A grill's thermostat sits in a cool base but must feel the hot tray above it. This part links them.

- Datum: the line where the tray's underside (z 0) meets the thermostat's mounting plane (x 0); the knob is toward +x.
- Tray: a flat about 30 mm wide, with 3 mm rivets at x -26.5 and -9.5, y 0.
- Thermostat: one M4 screw at z -30.5. Its shaft's axis is at z -50.5. Its mounting plate is 14 mm wide and must not turn about the screw.
- Thermal fuse: it must feel the same heat. It lies in a 5 mm sleeve along y at z -21.5, on the face away from the knob, pressed there by a clip under the M4 screw's nut.
- Base: a pocket 10.4 x 1.9 mm, centred at x -0.75, with its mouth at z -61 and floor at z -70. It may steady the part but not carry weight.
- Knob loads: 50 N along the shaft, 1 N·m about it. The thin tray must not take them alone.
- Up to about 100 °C at the thermostat.
- 60,000 a year.

Heat flow picks the material: aluminium conducts several times better than steel. A 1.5 mm strip of 3003-H14, 27 mm wide, is stamped and bent once into an angle, with a 33 mm foot under the tray.

The long leg ends in a tail 10 mm wide that stands in the pocket, 2 mm off its floor. A push on the knob is then shared between tray and base. The tail takes 50 x 50.5 / 68 = 37 N, which gives 37 x 8.5 / 3.75 = 84 MPa at its root, against a yield of about 145 MPa. Its corners are cut back by 1.5 mm to find the pocket.

Two half-sheared pegs, 3 mm across, stand 0.2 mm beside the thermostat's plate, 18 mm below the screw. At 1 N·m one peg holds about 56 N, so the thermostat can't turn.

The part in OpenSCAD (millimetres):

```openscad
// Thermostat bracket. It leads the tray's heat to thermostat and fuse; the origin is where the planes of tray and thermostat meet.

$fn = 96;
eps = 0.01;

SIDES = [-1, 1];
AXIS_Z = 24;
TRAY_Z = 71;
TRAY_T = 0.5;
SEAT_H = 1;
PLINTH_H = 5;
M4_HOLE = 4.5;
RIVET_HOLE = 3.1;
STAT_X = 158.5;
STACK_UP = 20;
HANGER_T = 1.5;
HANGER_W = 27;
HANGER_FOOT = 33;
HANGER_END = 6.5;
HANGER_RIVETS = [132, 149];
TAIL_W = 10;
TAIL_L = 8.5;
TAIL_LEAD = 1.5;
PEG_D = 3;
PEG_H = 0.8;
PEG_Y = 8.7;
PEG_Z = 26;
PLINTH_Z = TRAY_Z - SEAT_H + PLINTH_H;
HANGER_Z = PLINTH_Z - TRAY_T;

end = HANGER_END - HANGER_Z;

// quarter arc about the centre of the bend, from angle a to angle b
function bend(r, a, b) = [
    for (i = [0 : $fn / 4])
        let (t = a + (b - a) * i / ($fn / 4))
            [r * cos(t) - 2 * HANGER_T, r * sin(t) - 2 * HANGER_T]
];

module hanger() {
    rotate([90, 0, 0])
        linear_extrude(HANGER_W, center = true)
            polygon(concat(
                [[-HANGER_FOOT, 0]],
                bend(2 * HANGER_T, 90, 0),
                [[0, end], [-HANGER_T, end]],
                bend(HANGER_T, 0, 90),
                [[-HANGER_FOOT, -HANGER_T]]
            ));
}

// the tail stands in the base's pocket
module outline() {
    half = [
        [TAIL_W / 2 - TAIL_LEAD, 0],
        [TAIL_W / 2, TAIL_LEAD],
        [TAIL_W / 2, TAIL_L],
        [HANGER_W, TAIL_L],
        [HANGER_W, HANGER_Z]
    ];
    translate([-HANGER_FOOT - eps, 0, end])
        rotate([90, 0, 90])
            linear_extrude(HANGER_FOOT + 2 * eps)
                polygon(concat(
                    half,
                    [for (i = [len(half) - 1 : -1 : 0]) [-half[i][0], half[i][1]]]
                ));
}

// two half-sheared pegs keep the thermostat from turning about its screw
module pegs() {
    for (j = SIDES)
        translate([-eps, j * PEG_Y, PEG_Z - HANGER_Z])
            rotate([0, 90, 0])
                cylinder(d = PEG_D, h = PEG_H + eps);
}

module rivet_holes() {
    for (x = HANGER_RIVETS)
        translate([x - STAT_X, 0, -HANGER_T - eps])
            cylinder(d = RIVET_HOLE, h = HANGER_T + 2 * eps);
}

module screw_hole() {
    translate([-HANGER_T - eps, 0, AXIS_Z + STACK_UP - HANGER_Z])
        rotate([0, 90, 0])
            cylinder(d = M4_HOLE, h = HANGER_T + 2 * eps);
}

difference() {
    union() {
        intersection() {
            hanger();
            outline();
        }
        pegs();
    }
    translate([-HANGER_T, 0, 0]) pegs();
    rivet_holes();
    screw_hole();
}
```
